An infrared sensor has to watch for stairs from the lower edge of a robot's shell, looking out and down at 45 degrees. The shell there is an upright 1 mm steel panel whose rim is 45 mm above the floor, with a notch 57 mm wide and 31 mm high, open at the rim and rounded by 3 mm at the top. The sensor is 44.5 mm long over its ears, with a body of 29.5 x 13 mm, stands 13.5 mm high and takes two small screws 37 mm apart, its lead leaves from the back, and the shop needs 36 holders a year.

A slanted seat inside a pocket would take several folded pieces. At 36 a year a mould is out of the question, so I print it in white PA12 to match the shell.

The body fills the notch with 0.3 mm to spare on each side, and its face lies flush with the panel. A 2 mm flange laps 5.7 mm behind the sheet at the sides and 4.7 mm at the top, which gives the adhesive its area.

The seat is centred 19 mm above the rim and 17 mm behind the face. Looking down at 45 degrees from 64 mm up, the sensor sees the floor 47 mm ahead of the panel. The pocket is 50.4 mm wide, so the ears fit and 3 mm side walls remain. Two 2.3 mm pilot holes take tapping screws, and a 7 mm hole lets the lead out behind.

The part in CadQuery (millimetres):

```python
"""Drop holder. Fills a notch in the rim, and aims its sensor at the floor ahead.

The origin is on the rim, in the outer face of the panel and midway across the notch; y points up and z out of the panel.
"""

import cadquery as cq

SKIN = 1
DROP_NOTCH = (57, 31)
DROP_DEPTH = 28
DROP_SEAT = (0, 19, -17)
DROP_HOLES = 37


def pair(x, y=0):
    return [(x, y), (-x, y)]


DROP_TILT = cq.Plane(origin=DROP_SEAT, xDir=(1, 0, 0), normal=(0, -1, 1))

width, height = DROP_NOTCH[0] - 0.6, DROP_NOTCH[1] - 0.3
_, y, z = DROP_SEAT

holder = (
    cq.Workplane("XY", origin=(0, 0, -DROP_DEPTH))
    .box(width, height, DROP_DEPTH, centered=(True, False, False))
    .edges("|Z and >Y")
    .fillet(3)
)
flange = (
    cq.Workplane("XY", origin=(0, 0, -SKIN - 2))
    .box(width + 12, height + 5, 2, centered=(True, False, False))
    .edges("|Z and >Y")
    .fillet(3)
)
pocket = (
    cq.Workplane("YZ")
    .polyline([(-1, 1), (-1, z - 9), (y - 9, z - 9), (y + 9, z + 9), (y + 9, 1)])
    .close()
    .extrude(width / 2 - 3, both=True)
)
bore = cq.Workplane(DROP_TILT).circle(3.5).extrude(-40)
screws = cq.Workplane(DROP_TILT).pushPoints(pair(DROP_HOLES / 2)).circle(1.15).extrude(-10)

result = holder.union(flange).cut(pocket).cut(bore).cut(screws)
```
